This closes the front of an underwater hull, and a camera looks out through it. It sits on a flange 228.6 mm across, whose bore is 171.45 with a 1 mm chamfer. An O-ring in the flange's face seals between 185.5 and 195 in diameter. Six M6 threads, 15 deep, are evenly spaced on a 210 circle. We use 25 mm nylon thumb screws there.

At 5 m the water presses with 0.05 MPa. A relief valve keeps any inside pressure to 0.01 MPa. Students open it at the poolside, so it should find its own centre and not be fussy about which way round it goes.

The camera needs a flat, clear pane, so this is a disc of cast acrylic, turned, drilled and polished.

Thickness comes from bending. Leaving out the pilot that centres it, and taken as a plate resting on a 190 mm circle, 12.7 mm gives 1.24 x 0.05 x 95² / 12.7² = 3.5 MPa. That is low enough for acrylic that stays loaded for hours. It also leaves 12.3 mm of a 25 mm screw in the flange, short of the thread's end.

A pilot of 171.05, 3 mm high with a chamfered edge, drops into the bore with 0.2 to spare all round, so the disc centres itself. The sealing face round it is plain, as the groove is in the flange.

I drill twelve 6.6 mm holes, not six. The window then fits at any 30 degree turn.

The model, in FreeCAD:

```python
"""Window."""

import math
import FreeCAD as App
import Part
from FreeCAD import Vector

BAR = 25.4
TUBE_D = 184.15
TUBE_WALL = 6.35
TUBE_BORE = TUBE_D - 2 * TUBE_WALL
FLANGE_D = 9 * BAR
CAP_T, PILOT, PILOT_D, CAP_EDGE = 12.7, 3, TUBE_BORE - 0.4, 1
CAP_PCD = 210
CAP_HOLES = 12
CAP_HOLE = 6.6


def polar(radius, angle):
    return radius * math.cos(math.radians(angle)), radius * math.sin(math.radians(angle))


def figure(points):
    """A closed face through points on the XZ plane."""
    corners = [Vector(x, 0, z) for x, z in points]
    return Part.Face(Part.makePolygon(corners + corners[:1]))


CAP_PROFILE = [(0, -PILOT), (PILOT_D / 2 - CAP_EDGE, -PILOT), (PILOT_D / 2, CAP_EDGE - PILOT), (PILOT_D / 2, 0), (FLANGE_D / 2 - CAP_EDGE, 0), (FLANGE_D / 2, CAP_EDGE), (FLANGE_D / 2, CAP_T - CAP_EDGE), (FLANGE_D / 2 - CAP_EDGE, CAP_T), (0, CAP_T)]
CAP_BOLTS = [polar(CAP_PCD / 2, 90 + k * 360 / CAP_HOLES) for k in range(CAP_HOLES)]

window = figure(CAP_PROFILE).revolve(Vector(0, 0, 0), Vector(0, 0, 1), 360)
holes = [Part.makeCylinder(CAP_HOLE / 2, CAP_T + 2 * PILOT, Vector(x, y, -PILOT)) for x, y in CAP_BOLTS]
window = window.cut(holes)

result = window
Part.show(result)
```
